- On a serving robot's drive wheel, this part keeps two bearings in their bore and keeps hair and string off the axle.
- It lies on the flat outer face of the bearing block, which is 46 mm high. Datum: the axle's axis and that face.
- The bore is 32 mm. The bearing's turning inner ring is 18.4 mm outside and ends 0.2 mm below the face.
- The wheel's hub passes through as a 17 mm collar, then widens to 30 mm at 6 mm from the face. It must turn freely.
- Four M5 button-head screws pass through the block on a 50 x 30 mm pattern, centred on the axle.
- Side thrust from a scrubbing tyre is about 100 N.
- Floors are mopped daily. Quantity: 200 a year.

A flat plate does both jobs, so the guard is laser-cut from 1.9 mm aluminium 5052-H32, which stands up to mop water without paint.

The centre hole decides the part. At 20 mm it clears the turning collar by 1.5 mm all round and the inner ring by 0.8 mm. It still covers the outer bearing ring by 6 mm, measured inward from the 32 mm bore. The narrow gap leaves little room for hair.

The plate measures 68 x 46 mm with 5 mm corners, which surrounds the four 5.5 mm screw holes. The existing screws clamp it, so it adds no fasteners. Close to the bore, they hold it against the 100 N thrust.

At 1.9 mm thick it leaves 4.1 mm to the wide part of the hub.

The model, in build123d:

```python
"""Hair guard. Keeps the bearings in the carrier, and hair off the axle."""

from build123d import *

CLEAR = {3: 3.4, 4: 4.5, 5: 5.5, 6: 6.6, 8: 9}  # clearance holes
CARRIER_H = 46
CARRIER_SCREWS = [(x, y) for x in (-25, 25) for y in (-15, 15)]
AXLE_HEAD_D = 16
GUARD_T = 1.9
HOUSING_W = 68


def holes(places, d):
    """Round holes in the sketch in hand."""
    with Locations(*places):
        Circle(d / 2, mode=Mode.SUBTRACT)


def housing_outline():
    with BuildSketch() as outline:
        RectangleRounded(HOUSING_W, CARRIER_H, 5)
    return outline.sketch


with BuildPart() as guard:
    with BuildSketch():
        add(housing_outline())
        holes([(0, 0)], AXLE_HEAD_D + 4)
        holes(CARRIER_SCREWS, CLEAR[5])
    extrude(amount=GUARD_T)

result = guard.part
```
